- Holds the two side plates of a tray rack apart and stops the rack from leaning.
- Side plates: 10 mm thick, 78 deep, inner faces 215 mm apart. At each end, one countersunk M4 x 20 screw comes through the plate.
- Three go into each rack, centred at heights 57, 119 and 181 mm above the base, 6 mm in from the front or the back edge.
- Trays 212 mm wide slide between the plates, so the gap must not close.
- A loader's fork passes above a height of 200 mm.
- The rack holds five trays of 0.5 kg; hands will lean on it.
- Two racks per machine make 60 a year.

Length is the one size that matters. With trays of 212 mm in a gap of 215, there are only 1.5 mm on each side, so the bar is cut to 215 mm with square ends that sit flat on the plates.

A 12 mm square bar of 6061-T6 is enough. It can be sawn from stock, drilled and tapped at both ends, and anodised; nothing has to be milled. Centred 6 mm from the plate's edge, it lies flush with that edge. The highest one ends at 187 mm, 13 below the fork's path.

Each end has an M4 thread 12 mm deep, along the middle of the bar. An M4 x 20 screw through a 10 mm plate enters it by 10 mm, two and a half diameters. Both ends are alike, so it can't be fitted the wrong way round.

The part in build123d (millimetres):

```python
"""Rack tie."""

from build123d import *

CUT = Mode.SUBTRACT
PITCH = {2.5: 0.45, 3: 0.5, 4: 0.7, 5: 0.8, 6: 1, 12: 1.5}
RACK_W = 235
RACK_T = 10
RACK_BAR = 12
RACK_IN = RACK_W - 2 * RACK_T


def on_x(x, points):
    return [(x, y, z) for y, z in points]


def extrusion(plane, outline, start, end, mode=Mode.ADD):
    """An outline of corners (u, v) or (u, v, radius), extruded along the plane's normal."""
    with BuildSketch(mode=Mode.PRIVATE) as sketch:
        corners = [p[:2] for p in outline]
        turning = sum(a[0] * b[1] - a[1] * b[0] for a, b in zip(corners, corners[1:] + corners[:1]))
        Polygon(*(corners if turning > 0 else corners[::-1]), align=None)
        for u, v, radius in (p for p in outline if len(p) == 3 and p[2]):
            fillet(sketch.vertices().sort_by_distance((u, v, 0))[0], radius)
    extrude(plane.offset(start) * sketch.sketch, end - start, dir=plane.z_dir, mode=mode)


def along_x(outline, x0, x1, mode=Mode.ADD):
    extrusion(Plane.YZ, outline, x0, x1, mode)


def rectangle(u0, u1, v0, v1, r=0):
    return [(u0, v0, r), (u1, v0, r), (u1, v1, r), (u0, v1, r)]


def centred(a, b, r=0, u=0, v=0):
    return rectangle(u - a / 2, u + a / 2, v - b / 2, v + b / 2, r)


def pins(points, way, d, length, mode=Mode.ADD):
    with Locations(*(Plane(p, z_dir=way) for p in points)):
        Cylinder(d / 2, length, align=(Align.CENTER, Align.CENTER, Align.MIN), mode=mode)


def drill(points, way, d, depth):
    pins(points, way, d, depth, CUT)


def tap(points, way, m, depth):
    """A blind thread; its core hole runs three pitches further."""
    drill(points, way, m, depth)
    drill(points, way, round(m - PITCH[m], 2), depth + 3 * PITCH[m])


def end_threads(points):
    for s in (-1, 1):
        tap(on_x(s * RACK_IN / 2, points), (-s, 0, 0), 4, 12)


with BuildPart() as piece:
    along_x(centred(RACK_BAR, RACK_BAR), -RACK_IN / 2, RACK_IN / 2)
    end_threads([(0, 0)])

result = piece.part
```
